What keeps a kettle's lid on when it is tipped is a spring inside the lid, and that is your part. Measure from the ledge under the lid's rim, on the axis.

The lid drops into a neck of 85 mm bore. The neck's lower edge is 7 mm down and rolled outward to a 1.2 mm radius. Inside the lid, a skirt offers a flat flange at +0.9 mm, from about 43 mm radius outward, and two opposite windows, 6 mm wide, from 2.5 to 16 mm below zero. The lid's top traps whatever lies on the flange.

The knob's screw, with an 8 mm head, is driven from below on the axis after your spring is in. The lid should come off with 10 to 25 N, press in by hand and sit down on its ledge. It lives in steam. We need 100,000 a year.

One flat strip can be both the bar and the two catches, so nothing has to be joined. I take hard 301, 0.5 mm thick, blanked and formed on a multi-slide with 2 mm inside bends, four times the thickness.

The bar is 88 x 20 mm. Its ends are forked round the catches and rest on the skirt's flange, and a 10 mm hole lets screw and driver through. Each catch is 5 mm wide and stands about 0.7 mm beyond the neck's bore. Its upper ramp slopes 30 degrees from the axis and presses under the rolled edge, which draws the lid down and springs the catch back when the lid is pulled. The lower end slopes inward at 32 degrees, to lead the lid in.

These are the angles with the lid seated, as the program draws them. The spring must be formed with each catch swung 6 degrees further out at its upper bend: the ramp then stands at 36 degrees from the axis and the lower end at 26. Formed as drawn, the catches would barely touch the rolled edge, and the lid would come off with well under 10 N.

I estimate a pull of 11 to 19 N, depending on friction. That must be tested.

CAD program (OpenSCAD, mm):

```openscad
// Lid spring. Drawn fitted. Each catch stands out of the skirt; its ramp presses under the neck's curl and pulls the lid down.

$fn = 96;

LID_T = 0.5;
SKIRT_T = 0.4;

// lid spring
BAR_T = 0.5;
BAR_L = 88;
BAR_W = 20;
BAR_HOLE = 10;
BAR_R = 2;

CATCH_W = 5;
CATCH_X = 43.3;
CATCH_Z = -8.1;
RAMP = 30;
LEAD_IN = 32;
LEAD_L = 8;
RELIEF = 1;

BAR_Z = LID_T + SKIRT_T;
RAMP_X = CATCH_X - (BAR_Z + BAR_T / 2 - CATCH_Z) * tan(RAMP);

// The point at a radius and an angle from center.
function polar(center, radius, angle) = center + radius * [cos(angle), sin(angle)];

// The points of an arc about center, from one angle to another.
function arc(center, radius, from, to, steps = 16) =
    [for (i = [0:steps]) polar(center, radius, from + (to - from) * i / steps)];

module rounded_rect(size, r) {
    offset(r = r) offset(delta = -r) square(size, center = true);
}

// The lid spring's bar: a hole for the screwdriver, and forked ends that lie on the skirt's flange.
module bar_blank() {
    root = RAMP_X - BAR_R - RELIEF;
    translate([0, 0, BAR_Z])
        linear_extrude(BAR_T)
            difference() {
                rounded_rect([BAR_L, BAR_W], 1);
                circle(d = BAR_HOLE);
                for (side = [-1, 1])
                    translate([side * (root + BAR_L / 2), 0])
                        rounded_rect([BAR_L, CATCH_W + 2 * RELIEF], RELIEF / 2);
            }
}

// One catch: a strip of the sheet, bent down into the ramp and back into the lead-in.
module catch_blank() {
    z = BAR_Z + BAR_T / 2;
    r = BAR_R + BAR_T / 2;
    tip = polar([CATCH_X, CATCH_Z], LEAD_L, -90 - LEAD_IN);
    // middle of each bend: its direction from the bend's centre
    mid_1 = (90 + RAMP) / 2;
    mid_2 = (RAMP - LEAD_IN) / 2;
    bend_1 = polar([RAMP_X, z], -r / cos(90 - mid_1), mid_1);
    bend_2 = polar([CATCH_X, CATCH_Z], -r / cos(RAMP - mid_2), mid_2);
    outer = BAR_R + BAR_T;
    inner = BAR_R;
    rotate([90, 0, 0])
        linear_extrude(CATCH_W, center = true)
            polygon(concat(
                [[BAR_HOLE, BAR_Z + BAR_T]],
                arc(bend_1, outer, 90, RAMP),
                arc(bend_2, outer, RAMP, -LEAD_IN),
                [polar(tip, BAR_T / 2, -LEAD_IN), polar(tip, -BAR_T / 2, -LEAD_IN)],
                arc(bend_2, inner, -LEAD_IN, RAMP),
                arc(bend_1, inner, RAMP, 90),
                [[BAR_HOLE, BAR_Z]]
            ));
}

module spring() {
    union() {
        bar_blank();
        catch_blank();
        mirror([1, 0, 0]) catch_blank();
    }
}

spring();
```
